- The lever by which a user tightens a milling vise; 3,000 a year.
- Datum: the hinge pin, 8 mm in diameter, which crosses the screw's axis.
- The pin is fixed in a fork with a 19 mm gap. The fork's cheeks reach 10.5 mm round the pin, and its floor is 9.2 mm behind it. The bar swings freely on the pin and rests against the floor's edges.
- The hand pulls with 300 N, square to the bar and along the pin's direction. The screw needs 46 N m.
- The fork's cheeks must take that moment, so the pin does not bend.
- Wet, oily hands; the end must be comfortable to push with a palm.

46 N m from 300 N needs 154 mm between pin and hand. I end the bar there in a 28 mm ball, which fills a palm and doesn't slip out of an oily hand.

The shank tapers from 16 mm near the fork to 12 mm at the ball, following the bending moment. At its foot the stress is 300 × 138 / 402 = 103 MPa, modest for C45. Ball, shank and eye differ so much in section that bar stock would mostly become chips. At this volume a drop-forging die pays, with one flat parting through the middle, draft and rounded edges.

Only the eye is machined. Its sides are faced to 18.8 mm, so they fit the fork with 0.2 mm play and pass the torque to the cheeks. The hole is 8.5 mm, well free on the pin. One of 8.1 mm would bind on the pin when the bar tilts by 0.1 / 18.8 = 0.005 rad, while the eye, bearing over some 17.5 mm of height, reaches both cheeks only at 0.2 / 17.5 = 0.011 rad. So the pin would take the moment first, which the brief forbids. The 8.5 mm hole leaves 0.5 / 18.8 = 0.027 rad, and the cheeks take the moment. The eye is rounded to 8 mm radius to clear the fork's floor, and it widens to 18 mm above, where it meets the floor's edge and stops. Black paint finishes it.

The model, in CadQuery:

```python
"""Handle bar."""

import math

import cadquery as cq

PIN_D = 8
FORK_GAP = 19
BAR_L = 154
BALL_D = 28
BAR_FOOT_D = 16
BAR_NECK_D = 12
PIN_PLAY = 0.5  # lets the eye tilt against both cheeks before the hole binds on the pin
EYE_R, EYE_W, EYE_H, EYE_T = 8, 18, 14, FORK_GAP - 0.2


def bar_forging():
    """Parted on y = 0."""
    outline = (
        cq.Workplane("XZ")
        .moveTo(EYE_R, 0)
        .lineTo(EYE_W / 2, EYE_H)
        .lineTo(-EYE_W / 2, EYE_H)
        .lineTo(-EYE_R, 0)
        .threePointArc((0, -EYE_R), (EYE_R, 0))
        .close()
    )
    eye = outline.val().fillet2D(2, outline.vertices(">Z").vals())

    # 5 degrees of draft from the parting plane outwards
    depth = EYE_T / 2 + 0.9
    eye_end = eye.offset2D(-depth * math.tan(math.radians(5)), "intersection")[0]
    eye_end = eye_end.translate(cq.Vector(0, -depth, 0))
    half = cq.Workplane(obj=cq.Solid.makeLoft([eye, eye_end]))
    half = half.faces("<Y").edges().fillet(1.5)

    shank = (
        cq.Workplane("XZ")
        .polyline([
            (0, EYE_R),
            (BAR_FOOT_D / 2 - 0.5, EYE_R),
            (BAR_FOOT_D / 2, EYE_H + 2),
            (BAR_NECK_D / 2, BAR_L),
            (0, BAR_L),
        ])
        .close()
        .revolve(360, (0, 0, 0), (0, 1, 0))
        .union(cq.Workplane("XY", origin=(0, 0, BAR_L)).sphere(BALL_D / 2))
    )
    # the neck, where the shank meets the ball, is the smallest circle
    shank = shank.edges(cq.selectors.RadiusNthSelector(0)).fillet(3)

    return half.mirror("XZ", union=True).union(shank)


forging = bar_forging()
cheeks = (
    cq.Workplane("XY")
    .pushPoints([(0, EYE_T), (0, -EYE_T)])
    .box(2 * EYE_W, EYE_T, 4 * EYE_H)
)
pin_hole = cq.Workplane("XZ").circle((PIN_D + PIN_PLAY) / 2).extrude(EYE_T, both=True)

result = forging.cut(cheeks).cut(pin_hole)
```
